- Magnet body of a motor's holding brake; it also backs the springs.
- Datum: pole face z = 0, shaft axis; z rearwards, y up.
- Armature: 58 across, 0.12 in front; to be pulled from 0.3 against 350 N with 430 ampere-turns.
- Coil: 35.4 inside, 46.6 outside, 17.5 long; leads leave at the top.
- Six springs, 6 across, 13.1 long with the brake on.
- Front: three M3 screws on a 52.4 circle at 30, 150, 270°.
- Housing: 58.06 bore, seat at z = 24, four M3 screws on the same circle at 50, 130, 235, 305°; 5.7 N m.
- Shaft: 15.8 through the middle. A 32 mm bearing starts at z = 23, with a shield 37.6 × 0.5 before it.
- Motor leads: their guide is 19 wide, from y = 25.5 outwards, with 3.2 corner radii.
- 5,000 a year.

The iron has to carry flux, so it is mild steel, turned from bar and zinc-plated. An annular pocket from 35 to 47, 18 deep, takes the coil and leaves an inner and an outer pole.

The springs stand in the inner pole, in six 6.3 pockets on a 26 circle, 13 deep, with 1.35 mm of wall on each side. About 550 mm² of pole face remains there. At 0.3 mm the coil drives about 0.59 mWb and pulls some 420 N before losses in the iron, against 350 N.

A rear recess, 38 across and 2.5 deep, holds the shield and lets the bearing reach in by 1 mm. Behind the coil the thinnest web is 3.5 mm, which carries about 1.5 T.

The 5.5 mm outer pole takes all seven M3 threads. Front and rear ones sit at different angles. A notch through the rim passes the motor's leads, and a short slot brings the coil's own into it.

The model, in CadQuery:

```python
"""Brake yoke. z = 0 is the pole face; the rear bearing reaches into the recess at the other end."""

import math
import cadquery as cq

THREAD = {3: (5.5, 3, 2.5, 0.5, 3.4), 4: (7, 4, 3, 0.7, 4.5)}
TAP_RUN = 1.5  # drilled depth under a blind thread
LEAD_IN = 0.5  # chamfer of seats and spigots
SMALL_THREAD = 7.5  # blind M3 threads
SHIELD_SEAT_D = 38
BRAKE_D = 58
YOKE_LENGTH = 24
YOKE_BORE = 17
YOKE_RECESS = 2.5
POCKET_FROM_D, POCKET_TO_D, POCKET_DEPTH = 35, 47, 18
SPRINGS, SPRING_CIRCLE, SPRING_POCKET, SPRING_DEPTH = 6, 26, 6.3, 13
BRAKE_CIRCLE, SPACER_ANGLES, BRAKE_MOUNT_ANGLES = 52.4, (30, 150, 270), (50, 130, 235, 305)
NOTCH_WIDTH = 19
NOTCH_FLOOR = 25.5
NOTCH_ROUND = 3.2
LEAD_SLOT = 6
LEAD_SLOT_DEPTH = 5


def polar(r, angle):
    return (r * math.cos(math.radians(angle)), r * math.sin(math.radians(angle)))


def taper(length, angle):
    return length * math.tan(math.radians(angle))


SPACER_HOLES = [polar(BRAKE_CIRCLE / 2, a) for a in SPACER_ANGLES]
BRAKE_MOUNTS = [polar(BRAKE_CIRCLE / 2, a) for a in BRAKE_MOUNT_ANGLES]
SPRING_HOLES = [polar(SPRING_CIRCLE / 2, 360 / SPRINGS * i) for i in range(SPRINGS)]


def turned(points):
    """A round piece, from the corners (radius, z) of its half section."""
    return cq.Workplane("XZ").polyline(points).close().revolve(360, (0, 0, 0), (0, 1, 0))


def tapped_hole(d, depth):
    """A blind thread running down from z = 0, with the drill's run and point under it."""
    core = (d - THREAD[d][3]) / 2
    return turned([(0, 0), (d / 2, 0), (d / 2, -depth), (core, -depth), (core, -depth - TAP_RUN), (0, -depth - TAP_RUN - taper(core, 20))])


def lead_notch():
    """The leads pass the brake through a notch in its rim."""
    return (
        cq.Workplane("XY", origin=(0, NOTCH_FLOOR, 0))
        .box(NOTCH_WIDTH, BRAKE_D / 2, YOKE_LENGTH, centered=(True, False, False))
        .edges("|Z")
        .fillet(NOTCH_ROUND)
    )


yoke = turned([
    (YOKE_BORE / 2, 0), (YOKE_BORE / 2, YOKE_LENGTH - YOKE_RECESS), (SHIELD_SEAT_D / 2, YOKE_LENGTH - YOKE_RECESS), (SHIELD_SEAT_D / 2, YOKE_LENGTH - LEAD_IN),
    (SHIELD_SEAT_D / 2 + LEAD_IN, YOKE_LENGTH), (BRAKE_D / 2 - LEAD_IN, YOKE_LENGTH), (BRAKE_D / 2, YOKE_LENGTH - LEAD_IN), (BRAKE_D / 2, 0),
])
yoke = yoke.cut(lead_notch())
yoke = yoke.cut(cq.Workplane("XY").circle(POCKET_TO_D / 2).circle(POCKET_FROM_D / 2).extrude(POCKET_DEPTH))
# the coil's leads come out here
yoke = yoke.cut(
    cq.Workplane("XY", origin=(0, NOTCH_FLOOR - 1, 0))
    .box(LEAD_SLOT, LEAD_SLOT, LEAD_SLOT_DEPTH, centered=(True, True, False))
)
yoke = yoke.cut(cq.Workplane("XY").pushPoints(SPRING_HOLES).circle(SPRING_POCKET / 2).extrude(SPRING_DEPTH))

thread = tapped_hole(3, SMALL_THREAD)
for x, y in SPACER_HOLES:
    yoke = yoke.cut(thread.mirror("XY").translate((x, y, 0)))
for x, y in BRAKE_MOUNTS:
    yoke = yoke.cut(thread.translate((x, y, YOKE_LENGTH)))

result = yoke
```
